A fork carriage runs on rollers in two steel channels. The rollers take the fore-and-aft force, and this part keeps the carriage from shifting sideways. It works through the middle of a hollow roller stub.

Zero is the outer face of the carriage's side plate, positive towards the channel.

- The stub runs from -20 to 31.5 mm. It is threaded M16 x 2 from -20 to 8 mm, with a 14 mm bore beyond.
- The channel's greased web lies at about 33.3 mm and varies with welding.
- Running play is to be 0.3 mm, set and locked from the -20 mm end, with the carriage in place.
- A load 100 mm off centre presses one pad with 2.5 kN, while it slides 120 mm at 30 mm/s.
- It should wear before the channel does.
- 600 a year.

Since the web's position varies, the pad is a long screw that is turned until the play is right. Phosphor bronze slides on greased steel and is the softer partner, so the cheap piece wears.

It is turned from bar, 71 mm long. The M16 thread lies between -31 and -2 mm. Of this, 18 mm engages the stub, and the rest takes a thin lock nut against the stub's end. A 13.5 mm nose passes through the 14 mm bore and ends at 33.0 mm, 0.3 mm from the web and 1.5 mm beyond the stub.

The rubbing face is 12.5 mm across after its chamfer, so 2,500 / 123 gives 20 MPa, which is acceptable at this slow, occasional movement. Behind the thread a 12 mm tail has two milled flats, 10 mm apart. A spanner holds the pad there while the nut is tightened.

The model, in FreeCAD:

```python
"""Slide pad. Screwed through a roller stub onto the channel's greased web; it is set and changed from between the cheeks."""

import FreeCAD as App
import Part
from FreeCAD import Vector

CHANNEL_H = 40
CHANNEL_WALL = 12.7
CHEEK_PLAY, PAD_THREAD, PAD_PLAY = 6, 16, 0.3
SIDES = (-1, 1)


def turned(*profile):
    """Revolves (diameter, z) corners about z."""
    points = [Vector(d / 2, 0, z) for d, z in profile]
    face = Part.Face(Part.makePolygon(points + points[:1]))
    return face.revolve(Vector(0, 0, 0), Vector(0, 0, 1), 360)


def block(x, y, z):
    """A box between the limits x, y and z."""
    return Part.makeBox(abs(x[1] - x[0]), abs(y[1] - y[0]), abs(z[1] - z[0]), Vector(min(x), min(y), min(z)))


PAD_FACE, PAD_NOSE, PAD_SPAN, PAD_TAIL, PAD_FLATS = CHEEK_PLAY + CHANNEL_H - CHANNEL_WALL - PAD_PLAY, 13.5, (-31, -2), (12, 7), 10
PAD = [(PAD_TAIL[0], PAD_SPAN[0] - PAD_TAIL[1]), (PAD_TAIL[0], PAD_SPAN[0] - 1), (PAD_THREAD, PAD_SPAN[0] + 1), (PAD_THREAD, PAD_SPAN[1] - 1), (PAD_NOSE, PAD_SPAN[1]), (PAD_NOSE, PAD_FACE - 0.5), (PAD_NOSE - 1, PAD_FACE)]

part = turned((0, PAD[0][1]), *PAD, (0, PAD_FACE))
for s in SIDES:
    part = part.cut(block((-PAD_THREAD, PAD_THREAD), (s * PAD_FLATS / 2, s * PAD_THREAD), (PAD[0][1], PAD[1][1])))

result = part.removeSplitter()
Part.show(result)
```
